- Job: joins a robot's elbow to its rolling forearm, and houses the roll drive. 600 a year.
- Datum: the elbow's front face and the roll axis; y to the left, z up.
- Elbow face: 130 wide, 104 high. M6 threads at y ±40, z ±39; 4 mm dowels at (52, 31) and (-52, -31).
- Reducer: flange seat 77 mm ahead of the datum, flange 95 across, body 74, twelve M3 screws on an 84 circle.
- Motor: axis at y -36.9. Its plate bears forward on a seat at 33 mm, with M4 screws at y -21.9 and 21.1, z ±37. The plate is a cross, 113 x 44 and 58 x 88, and slides sideways to tension the belt. The belt runs at 43.5 mm.
- The forearm, 138 x 110, turns from 93 mm on.
- Loads: 180 N m bending, 50 N m torsion.
- Dry factory air; visible from outside.

The part is a short box with a deep room, so I sand cast it in A356 with its front face up, round one core, and mill it from both ends.

The outside is an eight-sided taper that leads from the elbow's outline to the forearm's. It ends at 91 mm, 2 mm short of the turning forearm. From the rear I mill a cross-shaped pocket, 120 x 50 and 66 x 94, which gives the motor plate room to slide and leaves about 5 mm of wall at the joint face. From the front come the 74 H7 bore and the reducer's seat.

Four M6 screws enter from the front, with heads sunk 21 mm. They lie outside the reducer's 96 mm recess. At 180 N m each of the pulling pair carries 180 / (2 × 0.078) = 1.2 kN.

A side thread takes the screw that pushes the motor plate. A port on top lets a gauge reach the belt. A 5 mm notch in the front rim sets the joint's zero.

The model, in build123d:

```python
"""Arm 3 extension. x runs forward along the roll axis, from 108 mm behind the elbow's front face: the brief's datum is x = 108."""

import math
from collections import namedtuple
from build123d import *

CENTRE = (0, 0)
STOCK = 2  # on cast faces that are machined
LEAD_IN, BACK_FACE = 0.5, 3  # chamfer of a fit; width of the back-facing cutter
PITCH = {3: 0.5, 4: 0.7, 5: 0.8, 6: 1.0, 8: 1.25, 12: 1.75}
TAP_DRILL = {3: 2.5, 4: 3.3, 5: 4.2, 6: 5.0, 8: 6.8, 12: 10.2}
CLEARANCE = {3: 3.4, 4: 4.5, 5: 5.5, 6: 6.6, 8: 9, 12: 13.5}
WAYS = {"+X": (1, 0, 0), "-X": (-1, 0, 0), "+Y": (0, 1, 0), "-Y": (0, -1, 0), "+Z": (0, 0, 1), "-Z": (0, 0, -1)}
Flat = namedtuple("Flat", "side level top centre size radius")  # a faced patch, cut from top down to level
Bore = namedtuple("Bore", "side level top centre d inner fit", defaults=(False,))  # inner: what is open in its floor
BackFace = namedtuple("BackFace", "side level d through centre", defaults=(CENTRE,))  # a seat for screw heads behind a wall, reached through its bore
Window = namedtuple("Window", "side level top centre size radius turn", defaults=(0,))  # an opening whose walls are milled
Holes = namedtuple("Holes", "side level points d depth kind slant", defaults=("drill", Location()))  # drill, ream, counterbore, tap, tap through; slant: the frame of a slanted face
Groove = namedtuple("Groove", "side level top r heading width sweep")  # an arc about the axis, to each side of its heading
Notch = namedtuple("Notch", "side level top r heading width")  # cut into a rim from outside; a pin laid in the notches of both links sets a joint's zero


def spot(side, level, u=0, v=0):
    return Vector({"X": (level, u, v), "Y": (u, level, v), "Z": (u, v, level)}[side[1]])


def on(side, level, point=CENTRE, turn=0):
    """A place on a face, with z pointing out of it."""
    return Location(Plane(spot(side, level, *point), spot(side, 0, *polar(1, turn)), WAYS[side]))


def polar(r, angle, centre=CENTRE):
    return centre[0] + r * math.cos(math.radians(angle)), centre[1] + r * math.sin(math.radians(angle))


def ring(pcd, count, centre=CENTRE, turn=0):
    return [polar(pcd / 2, turn + (k + 0.5) * 360 / count, centre) for k in range(count)]


def both(*points):
    """Each point and its mirror image across the first axis."""
    return [(u, s * v) for u, v in points for s in ((1, -1) if v else (1,))]


def turned(points, centre, turn):
    return [polar(v, turn + 90, polar(u, turn, centre)) for u, v in points]


def mouths(holes, grip=0):
    """The places of the screws in these holes, over a piece of that thickness."""
    return [holes.slant * on(holes.side, holes.level, p) * Pos(0, 0, grip) for p in holes.points]


def drilled_depth(holes):
    return holes.depth + 2.5 * PITCH[holes.d] if holes.kind == "tap" else holes.depth


Reducer = namedtuple("Reducer", "name ratio od flange pcd count screw body depth out_z bore shaft out_d out_pcd out_count out_screw in_d stub in_pcd in_screw grams sunk", defaults=(0,))
R4 = Reducer("flanged hollow unit 20, 50 to 1, 25 N m, bore 21", 50, 95, 8, 84, 12, 3, 74, 25.5, 19, 21, 26, 62, 46, 8, 4, 34, 6, 27.5, 3, (940, 290, 85), 3.2)
MOTOR_PLATE = 4
PLATE_THREAD = 8.3
Profile = namedtuple("Profile", "name pitch back land groove mouth root corner flange tooth")
HTD5 = Profile("HTD 5M", 5, 1.17, 0.57, 2.16, 3.25, 3.05, 1.48, 1.5, ((0.58, 1.94), (1.07, 1.61), (1.44, 0.97), (1.6, 0)))
HTD3 = Profile("HTD 3M", 3, 0.8, 0.38, 1.28, 2, 1.84, 0.88, 1, ((0.35, 1.15), (0.65, 0.94), (0.88, 0.55), (0.98, 0)))
Belt = namedtuple("Belt", "profile width teeth small large heading")  # heading: from the motor to the joint, in the belt's plane
B1 = Belt(HTD5, 15, 90, 32, 48, 0)
B4 = Belt(HTD3, 6, 60, 28, 42, 0)
B5 = Belt(HTD3, 6, 125, 28, 44, -10)
B6 = Belt(HTD3, 6, 117, 28, 28, 10)


def pitch_radius(belt, teeth):
    return teeth * belt.profile.pitch / (2 * math.pi)


def span(belt):
    """The distance between the shafts at which the belt is taut."""
    r1, r2, length = pitch_radius(belt, belt.small), pitch_radius(belt, belt.large), belt.teeth * belt.profile.pitch
    free = length - math.pi * (r1 + r2)
    return (free + math.sqrt(free**2 - 8 * (r2 - r1) ** 2)) / 4


M1_AT, M4_AT, M5_AT, M6_AT = (polar(-span(b), b.heading) for b in (B1, B4, B5, B6))
Plate = namedtuple("Plate", "outline slots thick slack", defaults=(MOTOR_PLATE, 1))
P4 = Plate(((92, 22, 5), (66, 22, 3), (66, 44, 6), (8, 44, 6), (8, 21, 4), (-20.5, 21, 3)), both((15, 37), (58, 37)), slack=2)  # the tension screw pushes on its tongue
ARM3_HALF = 65
ARM3_FRONT = 108
EXTENSION_FRONT = 199
OCTAGON_REAR, OCTAGON_FRONT = (ARM3_HALF, 52, 20), (68, 55, 22)  # half width, half height, bevel
J4_SEAT, M4_SEAT, EXTENSION_GRIP = 185, 141, 70
EXTENSION_SCREWS, EXTENSION_DOWELS = both((40, 39), (-40, 39)), [(52, 31), (-52, -31)]
J4_HOLES = Holes("+X", J4_SEAT, ring(R4.pcd, R4.count), R4.screw, 9, "tap")
M4_HOLES = Holes("-X", M4_SEAT, turned(P4.slots, M4_AT, 0), 4, PLATE_THREAD, "tap")
M4_POCKET = [Window("-X", M4_SEAT, ARM3_FRONT, CENTRE, size, 5.5) for size in ((120, 50), (66, 94))]  # a cross, for the motor plate
EXTENSION_HOLES = Holes("-X", ARM3_FRONT, EXTENSION_SCREWS, CLEARANCE[6], EXTENSION_GRIP)
TENSION_HOLE = Holes("+Y", 66.5, [(M4_SEAT - MOTOR_PLATE / 2, 0)], 4, 8, "tap through")  # its screw moves the J4 motor plate
GAUGE_PORT = Holes("+Z", 54, [(150.5, M4_AT[0] / 2)], 5, 8, "tap through")  # the rod of a tension gauge reaches the J4 belt here
EXTENSION_JIG = [TENSION_HOLE, GAUGE_PORT._replace(d=TAP_DRILL[5], depth=32, kind="drill"), GAUGE_PORT]
J4_ZERO = (OCTAGON_FRONT[1], 270, 5)
EXTENSION_CUTS = [
    Flat("-X", ARM3_FRONT, ARM3_FRONT - STOCK, CENTRE, (150, 124), 26),
    *M4_POCKET, Flat("-X", M4_SEAT, M4_SEAT - 6, CENTRE, M4_POCKET[1].size, M4_POCKET[1].radius),
    M4_HOLES, EXTENSION_HOLES, Holes("-X", ARM3_FRONT, EXTENSION_DOWELS, 4, 7, "ream"),
    Flat("+X", EXTENSION_FRONT, EXTENSION_FRONT + STOCK, CENTRE, (156, 130), 26),
    Bore("+X", J4_SEAT, EXTENSION_FRONT, CENTRE, R4.od + 1, R4.body),
    Bore("+X", M4_SEAT - STOCK, J4_SEAT, CENTRE, R4.body, R4.body, True),
    J4_HOLES, Holes("+X", EXTENSION_FRONT, EXTENSION_SCREWS, 11, EXTENSION_FRONT - ARM3_FRONT - EXTENSION_GRIP, "counterbore"),
    Notch("+X", EXTENSION_FRONT - 6, EXTENSION_FRONT, *J4_ZERO),
]


def outline(*corners):
    """A polygon; a third number at a corner is its radius."""
    with BuildSketch() as sketch:
        points = [c[:2] for c in corners]
        clockwise = sum(a[0] * b[1] - b[0] * a[1] for a, b in zip(points, points[1:] + points[:1])) < 0
        Polygon(*(points[::-1] if clockwise else points), align=None)
        for corner in corners:
            if len(corner) > 2:
                fillet(sketch.vertices().sort_by_distance((*corner[:2], 0))[0], corner[2])
    return sketch.sketch


def symmetric(*half):
    return outline(*half, *[(c[0], -c[1], *c[2:]) for c in half[::-1]])


def oblong(width, height, radius, centre=CENTRE, turn=0):
    with BuildSketch() as sketch:
        with Locations(centre):
            RectangleRounded(width, height, radius, rotation=turn)
    return sketch.sketch


def disc(d, centre=CENTRE):
    with BuildSketch() as sketch:
        with Locations(centre):
            Circle(d / 2)
    return sketch.sketch


def prism(sketch, low, high, taper=0, edge=0):
    """A sketch drawn up along z, with draft and a rounded top edge."""
    with BuildPart() as part:
        extrude(Pos(0, 0, low) * sketch, high - low, taper=taper)
        if edge:
            fillet(part.faces().sort_by(Axis.Z)[-1].edges(), edge)
    return part.part


def spun(*corners):
    """A section (r, z) revolved about z."""
    with BuildPart() as part:
        revolve(Plane.XZ * outline(*corners), Axis.Z)
    return part.part


def removed(cut):
    """The solids that a machined feature takes away."""
    if isinstance(cut, Flat):
        return [on(cut.side, cut.level, cut.centre) * prism(oblong(*cut.size, cut.radius), 0, abs(cut.top - cut.level) + 0.5)]
    if isinstance(cut, Window):
        return [on(cut.side, cut.level, cut.centre, cut.turn) * prism(oblong(*cut.size, cut.radius), 0, abs(cut.top - cut.level) + 0.5)]
    if isinstance(cut, BackFace):
        return [on(cut.side, cut.level, cut.centre) * prism(disc(cut.d), -BACK_FACE, 0)]
    if isinstance(cut, (Groove, Notch)):
        with BuildSketch() as slot:
            if isinstance(cut, Groove):
                SlotArc(Edge.make_circle(cut.r, start_angle=-cut.sweep, end_angle=cut.sweep), cut.width)
            else:
                SlotCenterPoint((cut.r + cut.width / 2, 0), (cut.r, 0), cut.width)
        return [on(cut.side, cut.level, turn=cut.heading) * prism(slot.sketch, 0, abs(cut.top - cut.level) + 0.5)]
    r = cut.d / 2
    if isinstance(cut, Bore):
        high, low = abs(cut.top - cut.level), -1 if cut.inner == cut.d else 0
        mouth = [(r, high - LEAD_IN), (r + LEAD_IN + 0.2, high + 0.2)] if cut.fit else [(r, high + 0.2)]
        return [on(cut.side, cut.level, cut.centre) * spun((0, low), (r, low), *mouth, (0, high + 0.2))]
    deep = drilled_depth(cut)
    end = [(TAP_DRILL[cut.d] / 2, -cut.depth), (TAP_DRILL[cut.d] / 2, -deep)] if cut.kind == "tap" else []
    hole = spun((0, 0), (r, 0), (r, -cut.depth), *end, (0, -deep))
    return [place * hole for place in mouths(cut)]


def octagon(wide, high, bevel):
    return symmetric((wide, high - bevel, 4), (wide - bevel, high, 4), (bevel - wide, high, 4), (-wide, high - bevel, 4))


def extension_skin():
    with BuildPart() as part:
        loft([Plane.YZ.offset(ARM3_FRONT - STOCK) * octagon(*OCTAGON_REAR), Plane.YZ.offset(EXTENSION_FRONT + STOCK) * octagon(*OCTAGON_FRONT)], ruled=True)
    return part.part


def extension_room():
    with BuildPart() as part:
        for pocket, end in zip(M4_POCKET, (J4_SEAT - 13, M4_SEAT - STOCK)):  # the first goes on, for the belt
            add(on("+X", 0) * prism(oblong(*(size - 2 * STOCK for size in pocket.size), pocket.radius), ARM3_FRONT - STOCK, end, 1.5))
    return part.part


blank = extension_skin() - extension_room()
cuts = EXTENSION_CUTS + EXTENSION_JIG

with BuildPart() as part:
    add(blank)
    for cut in cuts:
        if not isinstance(cut, Holes):
            add(removed(cut), mode=Mode.SUBTRACT)
    if holes := [hole for cut in cuts if isinstance(cut, Holes) for hole in removed(cut)]:
        add(holes, mode=Mode.SUBTRACT)

result = part.part
```
